- Serving tray of a restaurant delivery robot; 4,500 a year.
- Carries 10 kg of dishes, up to 280 mm across, and should hold back a small spill.
- Datum: the tray's centre, at the top of the metal frame that it rests on.
- Frame: 5 mm thick, reaching x = ±186 and y = ±204, with M3 threads at (±160, ±88). It has a rim 32 mm wide and two cross bars 20 mm wide at y = ±55, with three openings between.
- Ledges under the frame: 140 mm long in y, from x = ±174 outward, tops at z = −5.
- Bay walls at x = ±194; the ends are open. Stay within the 262 mm radius that the robot sweeps as it turns.
- Hot plates on a mat, daily wiping, and the frame's edge should not show.

The frame carries the 10 kg, so the tray only has to spread it, catch spills and look clean. A 2.5 mm floor of moulded ABS does that. Ribs 1.8 mm thick and 6.5 mm deep stand in the frame's openings, where the floor has no metal under it.

The tray is 386 by 422 mm, which leaves 1 mm to each bay wall. Bowed ends and 58 mm corners keep it inside the turning circle. A bead 6 mm high leaves 332 mm clear between its long sides, enough for the largest dish. The outer rim hangs 7.5 mm below the floor and hides the frame, with notches where the ledges pass.

The screw holes are drilled and countersunk after moulding. Over 320 mm, ABS may shrink anywhere from 0.4 to 0.7 percent, a spread of almost 1 mm. A countersunk head centres itself in its cone, so the 0.3 mm that a 3.6 mm hole leaves all round an M3 screw cannot take that up. A jig puts all four where the frame's threads are.

The model, in FreeCAD:

```python
"""Tray. Its lower edge lies on z = 0, so the top of the frame is at z = 7.5."""

import math

import FreeCAD as App
import Part
from FreeCAD import Vector

CORNER_R = 1.5
TRAY_X, TRAY_Y, TRAY_BOW_R, TRAY_CORNER_R, TRAY_H = 193, 211, 560, 58, 16
TRAY_FLOOR, TRAY_WALL = 10, 2.5
TRAY_BEAD, TRAY_LEDGE = (4, 14), 13  # the raised bead runs between these insets, and so much further in along the bay walls
TRAY_FRAME_T, TRAY_FRAME_INSET, TRAY_FRAME_RING, TRAY_BAR_W, TRAY_BAR_Y = 5, 7, 32, 20, 55
TRAY_SCREW = (160, 88)
TRAY_HOLE = 3.6  # ISO 273 coarse for M3
ADAPTER_L = 140
SIDES = (-1, 1)
LEDGE_TOP = TRAY_FLOOR - TRAY_WALL - TRAY_FRAME_T  # above a tray's lower edge


def tray_outline(z, inset=0.0, ledge=0):
    x = TRAY_X - inset - ledge
    bow_r, r = TRAY_BOW_R - inset, TRAY_CORNER_R - inset
    bow_y = TRAY_BOW_R - TRAY_Y
    # centre of the corner's arc, and the point where it runs into the bow
    cx = x - r
    cy = math.sqrt((bow_r - r) ** 2 - cx ** 2) - bow_y
    angle = math.atan2(cy + bow_y, cx)
    tx, ty = cx + r * math.cos(angle), cy + r * math.sin(angle)
    mx, my = cx + r * math.cos(angle / 2), cy + r * math.sin(angle / 2)
    top = bow_r - bow_y

    def line(a, b):
        return Part.LineSegment(Vector(*a, z), Vector(*b, z)).toShape()

    def arc(a, b, c):
        return Part.Arc(Vector(*a, z), Vector(*b, z), Vector(*c, z)).toShape()

    return Part.Wire([
        line((x, -cy), (x, cy)),
        arc((x, cy), (mx, my), (tx, ty)),
        arc((tx, ty), (0, top), (-tx, ty)),
        arc((-tx, ty), (-mx, my), (-x, cy)),
        line((-x, cy), (-x, -cy)),
        arc((-x, -cy), (-mx, -my), (-tx, -ty)),
        arc((-tx, -ty), (0, -top), (tx, -ty)),
        arc((tx, -ty), (mx, -my), (x, -cy)),
    ])


def tray_block(z, amount, taper, inset=0.0, ledge=0):
    """A tray's outline as a solid with drafted sides"""
    draft = abs(amount) * math.tan(math.radians(taper))
    return Part.makeLoft([tray_outline(z, inset, ledge), tray_outline(z + amount, inset + draft, ledge)], True, True)


def bar(x, y, length, width, z, amount, taper):
    """A rectangle round (x, y) as a solid with drafted sides"""
    draft = abs(amount) * math.tan(math.radians(taper))
    wires = []
    for level, inset in ((z, 0), (z + amount, draft)):
        dx, dy = length / 2 - inset, width / 2 - inset
        wires.append(Part.makePolygon([
            Vector(x - dx, y - dy, level),
            Vector(x + dx, y - dy, level),
            Vector(x + dx, y + dy, level),
            Vector(x - dx, y + dy, level),
            Vector(x - dx, y - dy, level),
        ]))
    return Part.makeLoft(wires, True, True)


def fillet_top(shape, z, radius):
    return shape.makeFillet(radius, [e for e in shape.Edges if e.CenterOfMass.z > z - 0.01])


def tray_windows(z, amount, taper, margin=0):
    """The three openings of a tray's frame"""
    windows = tray_block(z, amount, taper, TRAY_FRAME_INSET + TRAY_FRAME_RING + margin)
    return windows.cut([
        bar(0, side * TRAY_BAR_Y, 2 * TRAY_X, TRAY_BAR_W + 2 * margin, z, amount, -taper) for side in SIDES
    ])


TRAY_SCREWS = [(sx * TRAY_SCREW[0], sy * TRAY_SCREW[1]) for sx in SIDES for sy in SIDES]
COUNTERSINK = 6.72  # for ISO 10642 M3


def tray_bead(depth):
    """The bead round a tray as a solid, that much under its outer face."""
    foot, inset = TRAY_FLOOR - depth, 0.85 * depth
    height = TRAY_H - TRAY_FLOOR
    bead = tray_block(foot, height, 10, TRAY_BEAD[0] + inset, TRAY_LEDGE)
    bead = bead.cut(tray_block(foot, TRAY_H, -10, TRAY_BEAD[1] - inset, TRAY_LEDGE))
    return fillet_top(bead, foot + height, TRAY_WALL + 0.5 - depth)


def tray_moulding():
    """The tray before it is drilled."""
    underside = TRAY_FLOOR - TRAY_WALL
    tray = fillet_top(tray_block(0, TRAY_FLOOR, 2), TRAY_FLOOR, 2)
    tray = tray.fuse(tray_bead(0)).removeSplitter()
    # underside: cored out under floor and bead, with ribs in the openings of its frame
    hollow = fillet_top(tray_block(0, underside, 2, TRAY_WALL), underside, CORNER_R)
    tray = tray.cut(hollow)
    tray = tray.cut(tray_bead(TRAY_WALL))
    rib_h = 1 - underside
    ribs = [bar(70 * i, 0, 1.8, 2 * TRAY_Y, underside, rib_h, 1) for i in range(-2, 3)]
    ribs += [bar(0, 115 * i, 280, 1.8, underside, rib_h, 1) for i in range(-1, 2)]
    ribs = ribs[0].multiFuse(ribs[1:]).removeSplitter()
    ribs = ribs.common(tray_windows(underside, rib_h, 1, 1))
    tray = tray.fuse(ribs).removeSplitter()
    # notches for the ledges
    for s in SIDES:
        corner = Vector(s * TRAY_X - 5, -(ADAPTER_L + 2) / 2, 0)
        tray = tray.cut(Part.makeBox(10, ADAPTER_L + 2, LEDGE_TOP + 0.3, corner))
    return tray


tray = tray_moulding()
down = Vector(0, 0, -1)
for x, y in TRAY_SCREWS:
    top = Vector(x, y, TRAY_FLOOR)
    hole = Part.makeCylinder(TRAY_HOLE / 2, TRAY_WALL + 1, top, down)
    sink = Part.makeCone(COUNTERSINK / 2, TRAY_HOLE / 2, (COUNTERSINK - TRAY_HOLE) / 2, top, down)
    tray = tray.cut(hole).cut(sink)

result = tray
Part.show(result)
```
